We need the front half of the cover round a robot's wheeled base, 200 a year. It hides the deck and is what people kick and bump. For service it slides off forward, with the column above it in place.

Datum: floor, centre of the base, front toward -y.
- Deck: 554 x 554, corners rounded, from z = 100 to 120. Equipment on it reaches z = 161 at x = ±232, y = -120, and z = 154 at x = ±195, y = -203.
- Column: starts at z = 225, there 362 wide, widest at y = 57, front at y = -92.
- Rear half: meets this one at y = 57.
- Service pocket in front: opening 164 wide, from z = 93 to 160, with a hatch that follows your surface.
- A dark skirt, bonded behind your lower edge, closes the rest, from z = 10 to 88.
- Fixing: a rib bonded inside at each end of the joint grips the deck's edge and takes one M4 screw into the deck. Two blocks bonded beside the pocket rest on the deck. Your wall needs no holes for them. The screws lie under the rear half, which comes off first.

Keep the base within 650 mm overall. It carries no load.

For 200 large covers a year, vacuum-formed ABS is the sensible route: one simple tool, then trimming on a router and paint. The wall is 3 mm.

Forming wants a shape that only narrows upward. The sides start just under 600 wide at the bottom and lean in by nearly 4° up to z = 90. Above the equipment they sweep in to meet the column, and the top edge stops 1.5 below it.

The joint with the rear half lies at the column's widest line. Ahead of it the top opening only narrows, so the shell draws off forward past the column. The gap there is 1.5, as under the column. A router holds about ±0.5 on formed ABS, so two trimmed edges can close in by 1: with a finer gap of 0.3 they would foul by 0.7, while 1.5 leaves 0.5 for paint and warmth. The rear half's designer is asked for the same 1.5 under the column, so that its edge clears too and the line runs on round the base.

The lower edge stands at 32 mm near the corners and rises in an arch to 82 in the middle, where the skirt still laps behind it by 6. The hatch opening is routed to the pocket's size, 164 x 67, with small corner radii.

The part in CadQuery (millimetres):

```python
"""Base shell."""

import math
import cadquery as cq

BODY = ((0, 300, -300, 300, 0, 3.7), (90, 294, -294, 293, 0, 3.7), (130, 286, -286, 286, 5, 3.6), (155, 270, -268, 281, 20, 3.4), (172, 250, -232, 276, 35, 3.2),
        (186, 228, -180, 271, 48, 2.9), (200, 208, -135, 266, 56, 2.6), (222, 184, -95, 257, 57, 2.4), (250, 160, -74, 240, 57, 2.3), (285, 137, -60, 212, 57, 2.3),
        (335, 113, -46, 178, 57, 2.3), (390, 94, -33, 153, 57, 2.3), (460, 81, -22, 138, 57, 2.3), (540, 77, -20, 135, 57, 2.3), (700, 78, -30, 135, 57, 2.3),
        (820, 83, -55, 135, 57, 2.3), (930, 84, -90, 127, 57, 2.3), (985, 81, -105, 119, 57, 2.3), (1080, 70, -125, 103, 57, 2.3))
BASE_LEVELS = (0, 6, 15, 28, 44, 61, 79, 97, 116, 134, 149, 161, 171, 180, 189, 199, 211, 223, 234, 242)
BODY_AROUND, SHELL, SHELL_EDGE, SHELL_SEAM, SHELL_GAP, COLUMN_Y = 40, 3, 32, 225, 1.5, 57  # base and column each part into a front and a rear shell; the gap takes up the error of two routed edges
ARCH_TOP, ARCH_HALF, ARCH_R = 82, 245, 350
HATCH_WIDTH = 164
HATCH_Z = (93, 160)
POCKET_BACK = -228
DECK = 554
FAR = 2000


def row_at(rows, z):
    """The row at height z, on curves that pass through the given rows and never overshoot them."""
    z = min(max(z, rows[0][0]), rows[-1][0])
    k = max(i for i in range(len(rows) - 1) if rows[i][0] <= z)
    a, b = rows[k], rows[k + 1]
    h, t = b[0] - a[0], (z - a[0]) / (b[0] - a[0])
    return [(1 + 2 * t) * (1 - t) ** 2 * u + t * (1 - t) ** 2 * h * p + t * t * (3 - 2 * t) * v + t * t * (t - 1) * h * q
            for u, v, p, q in zip(a, b, *row_slopes(rows)[k:k + 2])]


def row_slopes(rows):
    rates = [[(v - u) / (b[0] - a[0]) for u, v in zip(a, b)] for a, b in zip(rows, rows[1:])]
    return [rates[0], *([2 * p * q / (p + q) if p * q > 0 else 0 for p, q in zip(a, b)] for a, b in zip(rates, rates[1:])), rates[-1]]


def lofted(sections, wall=0):
    """The solid through closed sections of points; with a wall, the room that lies so far inside it."""
    wires, last = [], len(sections) - 1
    for i, ring in enumerate(sections):
        below, above, count = sections[max(i - 1, 0)], sections[min(i + 1, last)], len(ring)
        normals = [(ring[(k + 1) % count] - ring[k - 1]).cross(above[k] - below[k]).normalized() for k in range(count)]
        if i in (0, last):  # the two ends stay flat
            up = (ring[count // 3] - ring[0]).cross(ring[2 * count // 3] - ring[0]).normalized()
            normals = [(n - up * n.dot(up)) / (1 - n.dot(up) ** 2) for n in normals]
        points = [p - n * wall for p, n in zip(ring, normals)]
        half = count // 2
        ways = [((points[k + 1] - points[k - 1]) * 8 - points[k + 2] + points[k - 2]) / 12 for k in (0, half)]
        wires.append(cq.Wire.assembleEdges([
            cq.Edge.makeSpline(points[:half + 1], ways, parameters=list(range(half + 1)), scale=False),
            cq.Edge.makeSpline(points[half:] + points[:1], [way * 1.01 for way in ways[::-1]], parameters=list(range(half + 1)), scale=False),
        ]))
    return cq.Solid.makeLoft(wires)


def body_point(z, degrees):
    """The point of the base and column at height z and an angle round it."""
    _, half, front, rear, mid, n = row_at(BODY, z)
    c, s = math.cos(math.radians(degrees)), math.sin(math.radians(degrees))
    r = (abs(c) ** n + abs(s) ** n) ** (-1 / n)
    return cq.Vector(r * c * half, mid + r * s * (rear - mid if s > 0 else mid - front), z)


def base_body(wall=0):
    sections = [[body_point(z, 360 * k / BODY_AROUND) for k in range(BODY_AROUND)] for z in BASE_LEVELS]
    return cq.Workplane(obj=lofted(sections, wall))


def arch_line():
    """The base shell's lower edge from the middle outward: x and z."""
    rise = ARCH_TOP - SHELL_EDGE
    both = (ARCH_HALF ** 2 + rise ** 2) / (2 * rise)
    return (0, ARCH_TOP), (ARCH_HALF * ARCH_R / both, ARCH_TOP - rise * ARCH_R / both), (ARCH_HALF, SHELL_EDGE)


top, bend, end = arch_line()
arch = (
    cq.Workplane("XZ")
    .moveTo(-DECK, SHELL_EDGE)
    .lineTo(-end[0], end[1])
    .tangentArcPoint((-bend[0], bend[1]), relative=False)
    .threePointArc(top, bend)
    .tangentArcPoint(end, relative=False)
    .lineTo(DECK, SHELL_EDGE)
    .lineTo(DECK, -10)
    .lineTo(-DECK, -10)
    .close()
    .extrude(DECK, both=True)
)

hatch_window = (
    cq.Workplane("XZ", origin=(0, POCKET_BACK, sum(HATCH_Z) / 2))
    .rect(HATCH_WIDTH, HATCH_Z[1] - HATCH_Z[0])
    .extrude(100)
    .edges("|Y")
    .fillet(3.2)
)

# the front shell's side of both seams
front = (
    cq.Workplane("XY", origin=(0, COLUMN_Y - SHELL_GAP - FAR, SHELL_SEAM - SHELL_GAP - FAR))
    .box(2 * FAR, FAR, FAR, centered=(True, False, False))
)

result = base_body().cut(base_body(SHELL)).intersect(front).cut(arch).cut(hatch_window)
```
